In a pulled hand tool, this blade slices off a 2 mm layer of vegetable that a comb of small knives has just scored into strips. It swivels between two cheeks 50.8 mm apart, on 2 mm holes through their 1.5 mm thickness, and bears up to 35 N of pull; stop tongues 3.2 mm wide reach 3.1 mm in from the cheeks, 4 mm from the axis on the side away from the food, and another blade sweeps a 6.1 mm radius about an axis 17.2 mm off. The blade also carries the comb, a flat strip 41.5 by 4.2 by 0.3 mm: the front 1.2 mm of its width and the knives, which span 36 mm and stand 1.4 mm high, must be free to reach the food, while its front tips ride on the surface and set the slice. Yearly need is 300,000, for daily dishwashing.

The slice thickness places everything. The blade is an arched strip with two bars at 45° beside a slot; in the cut it tips 15°, until the slicing bar's 30° bevel lies on the food. The leading bar then slopes at 60°. With the comb's tips 1.25 mm down that bar's slope, the slice is 3.54 × sin 15° + 1.25 × sin 60° = 2.0 mm.

The leading bar therefore starts 1.2 mm behind the tips, at 2.45 mm, and the knives' heels locate against its edge. It is 3.15 mm wide, enough to back the remaining 3 mm of the comb. The slot is widened on this side only, over 40 mm, for knives and strips.

The slicing bar has 34 teeth at 1.1 mm pitch. The material is 420 stainless, 0.6 mm, stamped soft and hardened to 53 HRC. The edge is ground before the comb goes on, as the knives would stand in the wheel's way. The blade is 50 mm long, with loose 1.6 mm pins.

The model, in FreeCAD:

```python
"""Julienne blade."""

import FreeCAD as App
import Part
from FreeCAD import Vector
from math import cos, radians, sin, tan

BLADE_L, BLADE_T, ARCH_R, BAR_SLOPE, BAR_W, BAR_CORNER = 50, 0.6, 2.5, 45, 4, 1.5
SLOT_L, SLOT_STRAIGHT, PIN_L, PIN_W, PIN_CORNER = 43, 40, 3.8, 1.6, 0.6
TEETH, TOOTH_PITCH, TOOTH_DEPTH, BEVEL = 34, 1.1, 0.5, 30
SLICE = 2
CARRIER_W = 5.6
CARRIER_CORNER = 1
KNIFE_BASE = 1.2
ARCH_Z = -ARCH_R - BLADE_T / 2
EDGE_X, EDGE_Z = ARCH_R * sin(radians(BAR_SLOPE)), ARCH_Z + ARCH_R * cos(radians(BAR_SLOPE))
EDGE_L = TEETH * TOOTH_PITCH
BAR = App.Placement(Vector(EDGE_X, 0, EDGE_Z), App.Rotation(Vector(0, 1, 0), BAR_SLOPE))
TIP, RAKE = radians(BAR_SLOPE - BEVEL), radians(2 * BAR_SLOPE - BEVEL)
COMB_FROM = (SLICE - 2 * EDGE_X * sin(TIP)) / sin(RAKE)
CARRIER_FROM = COMB_FROM + KNIFE_BASE  # the knives' heels locate the comb against the carrier's edge


def centred_box(length, width, height):
    return Part.makeBox(length, width, height, Vector(-length / 2, -width / 2, -height / 2))


def upright_edges(shape):
    return [e for e in shape.Edges if abs(e.tangentAt(e.FirstParameter).z) > 0.99]


def serration():
    """The cutting edge on a bar, from point to point."""
    return [(i % 2 * TOOTH_DEPTH, (EDGE_L - i * TOOTH_PITCH) / 2) for i in range(2 * TEETH + 1)]


def crown():
    """The arch between a blade's bars, with its pins and slot."""
    outer_x = EDGE_X + BLADE_T * sin(radians(BAR_SLOPE))
    outer_z = EDGE_Z + BLADE_T * cos(radians(BAR_SLOPE))
    width = 2 * (ARCH_R + BLADE_T)
    length = BLADE_L + 2 * PIN_L

    pins = centred_box(PIN_W, length, 2 * ARCH_R)
    pins = pins.makeFillet(PIN_CORNER, upright_edges(pins))
    outline = centred_box(width, BLADE_L, 2 * ARCH_R).fuse(pins)

    slot_ends = []
    for y in (SLOT_STRAIGHT / 2, -SLOT_STRAIGHT / 2):
        ellipse = Part.Ellipse(
            Vector(0, y, 0), -ARCH_Z * sin(radians(BAR_SLOPE)), (SLOT_L - SLOT_STRAIGHT) / 2
        )
        face = Part.Face(Part.Wire([ellipse.toShape()]))
        slot_ends += [face.extrude(Vector(0, 0, ARCH_R)), face.extrude(Vector(0, 0, -ARCH_R))]

    y = -length / 2
    inner_start, inner_end = Vector(-EDGE_X, y, EDGE_Z), Vector(EDGE_X, y, EDGE_Z)
    outer_start, outer_end = Vector(outer_x, y, outer_z), Vector(-outer_x, y, outer_z)
    profile = Part.Wire([
        Part.Arc(inner_start, Vector(0, y, ARCH_Z + ARCH_R), inner_end).toShape(),
        Part.makeLine(inner_end, outer_start),
        Part.Arc(outer_start, Vector(0, y, ARCH_Z + ARCH_R + BLADE_T), outer_end).toShape(),
        Part.makeLine(outer_end, inner_start),
    ])
    arch = Part.Face(profile).extrude(Vector(0, length, 0))
    return (
        arch.common(outline)
        .cut(centred_box(width, SLOT_STRAIGHT, 2 * ARCH_R))
        .cut(slot_ends)
    )


def plain_bar(width):
    bar = Part.makeBox(width, BLADE_L, BLADE_T, Vector(0, -BLADE_L / 2, 0))
    corners = [e for e in upright_edges(bar) if e.CenterOfMass.x > width / 2]
    return bar.makeFillet(BAR_CORNER, corners)


def cutting_bar():
    """Serrated and bevelled."""
    run_out = (EDGE_L + 3 * TOOTH_PITCH) / 2
    points = [(-3 * TOOTH_DEPTH, run_out), *serration()[1:-1], (-3 * TOOTH_DEPTH, -run_out)]
    outline = Part.makePolygon([Vector(x, y, 0) for x, y in points + points[:1]])
    bevel = Part.Face(outline).extrude(Vector(BAR_W, 0, BAR_W * tan(radians(BEVEL))))
    return plain_bar(BAR_W).cut(bevel)


# The slot is widened for the knives and the strips
slot = Part.makeBox(
    2 * CARRIER_FROM, SLOT_STRAIGHT, BLADE_T, Vector(-CARRIER_FROM, -SLOT_STRAIGHT / 2, 0)
)
slot = slot.makeFillet(CARRIER_CORNER, upright_edges(slot))
carrier = plain_bar(CARRIER_W).cut(slot)
carrier.Placement = BAR

cutter = cutting_bar()
cutter.Placement = App.Placement(Vector(0, 0, 0), App.Rotation(Vector(0, 0, 1), 180)) * BAR

blade = crown().fuse(carrier).fuse(cutter).removeSplitter()

result = blade
Part.show(result)
```
